Please design the cover for a clamp's sensor electronics. It stands on a flat aluminium face 34 mm wide, or 32 mm over its rear 8 mm. Datum is the middle between two M4 threads in that face, 25 mm apart across it. A mounting slot that must stay free starts 4.7 mm ahead of the datum, and the face ends 25.3 mm behind it.

Inside goes a board up to 30 mm wide, its top 3 mm above the face, with at least 2.5 mm free over it. It has that width from 19.3 to 6.1 mm behind the datum; from there to 2.1 mm ahead of the datum it is 12 mm wide, with a 3.9 mm radius in both inner corners of the step. The board stands on our switch carrier, whose 1.2 mm plate lies on the face, fits inside the cover's walls with 0.1 mm play and closes the cover from below, so the potted unit can still slide. The carrier's switches reach into a slot in the face, 12.1 mm wide (14 mm over the rear 8 mm), which runs from 2.9 mm ahead of the datum to the face's rear end. Three light pipes of 1.5 mm come out on top, 3 mm apart across the face, 0.3 mm behind the datum. A 4.7 mm lead leaves to the rear on the centre line, 3 mm above the face. It is already soldered when the cover goes on, and the inside is potted afterwards. We set the switching point by sliding the whole unit 0.5 mm either way. Height 10 mm at most. Weld spatter and grease, 1,500 a year.

The board and lead are already joined, so the case must come down over both. I make it an open box with a notch in the rear wall that runs to the rim, 5.1 mm wide at the foot and 4.8 mm at the top. The potting closes what is left.

The box is 29 × 34 mm and 7 mm high with 1.2 mm walls, which leaves 2.8 mm over the board. It ends 1 mm short of the mounting slot, so it can slide 0.5 mm and still clear it.

At the front the box narrows to 15.4 mm between two ears 3 mm thick. A 4 mm screw head on them ends level with the top. The holes are slots 5 mm long, which gives the 0.5 mm each way.

PBT-GF30 stands grease and heat. It is moulded open side down with 1° of draft, and a tongue on the core forms the notch, so the mould needs no slide.

The model, in CadQuery:

```python
"""Sensor case.

The brief's datum lies at x = -49.7, y = 0, z = 0; x points to the front, y across the face and z out of it."""

import cadquery as cq

M4 = (4, 0.7, 3.3)
M4_CLEAR = 4.5
SHELL_T = 17
CASE_X, CASE_H, CASE_WALL, CASE_R, DRAFT = (-75, -46), 7, 1.2, 0.6, 1
EAR_X, EAR_Y, EAR_T, EAR_R = -54, 7.7, 3, 2.5
SENSOR_SCREW_X, SENSOR_SCREW_Y = -49.7, 12.5
TRIM = 0.5  # slots under the screw heads let the unit slide so far each way, to set the switching point
LAMP_X, LAMP_PITCH, LAMP_D = -50, 3, 1.5
LEAD_Z = 3
LEAD_NOTCH = (5.1, 4.8)  # at its foot and its top: the case goes over the lead after soldering
CASE_FILLET = 0.4


def case_outline(inset=0.0):
    """The box between its two ears, drawn in by inset."""
    x0, x1, y = CASE_X[0] + inset, CASE_X[1] - inset, SHELL_T - inset
    ear_x, ear_y = EAR_X - inset, EAR_Y - inset
    points = [(x0, -y), (ear_x, -y), (ear_x, -ear_y), (x1, -ear_y), (x1, ear_y), (ear_x, ear_y), (ear_x, y), (x0, y)]
    return (
        cq.Sketch()
        .polygon([*points, points[0]])
        .vertices("not (<X or >X or <Y or >Y)")
        .fillet(EAR_R + inset)
        .reset()
        .vertices("<X or >X or <Y or >Y")
        .fillet(CASE_R)
        .reset()
    )


def case_room():
    return (
        cq.Workplane("XY")
        .placeSketch(case_outline(CASE_WALL))
        .extrude(CASE_H - CASE_WALL, taper=DRAFT)
        .faces(">Z")
        .edges()
        .fillet(CASE_FILLET)
    )


def lead_notch():
    """Through the case's end wall, open to its rim."""
    foot, top = LEAD_NOTCH[0] / 2, LEAD_NOTCH[1] / 2
    return (
        cq.Workplane("YZ", origin=(CASE_X[0], 0, 0))
        .moveTo(-top, LEAD_Z)
        .lineTo(-foot, 0)
        .lineTo(foot, 0)
        .lineTo(top, LEAD_Z)
        .threePointArc((0, LEAD_Z + top), (-top, LEAD_Z))
        .close()
        .extrude(2 * CASE_WALL, both=True)
    )


ears = (
    cq.Workplane("XY", origin=((EAR_X - 2 + CASE_X[1]) / 2, 0, 0))
    .placeSketch(cq.Sketch().rect(CASE_X[1] - EAR_X + 2, 2 * SHELL_T).vertices().fillet(CASE_R).reset())
    .extrude(EAR_T, taper=DRAFT)
)

slots = (
    cq.Workplane("XY")
    .pushPoints([(SENSOR_SCREW_X, s * SENSOR_SCREW_Y) for s in (-1, 1)])
    .slot2D(M4[0] + 2 * TRIM, M4_CLEAR)
    .extrude(EAR_T)
)

lamps = (
    cq.Workplane("XY")
    .pushPoints([(LAMP_X, i * LAMP_PITCH) for i in (-1, 0, 1)])
    .circle(LAMP_D / 2)
    .extrude(CASE_H + 1)
)

case = (
    cq.Workplane("XY")
    .placeSketch(case_outline())
    .extrude(CASE_H, taper=DRAFT)
    .faces(">Z")
    .edges()
    .fillet(CASE_FILLET)
    .union(ears)
    .cut(case_room())
    .cut(lead_notch())
    .cut(slots)
    .cut(lamps)
)

result = case
```
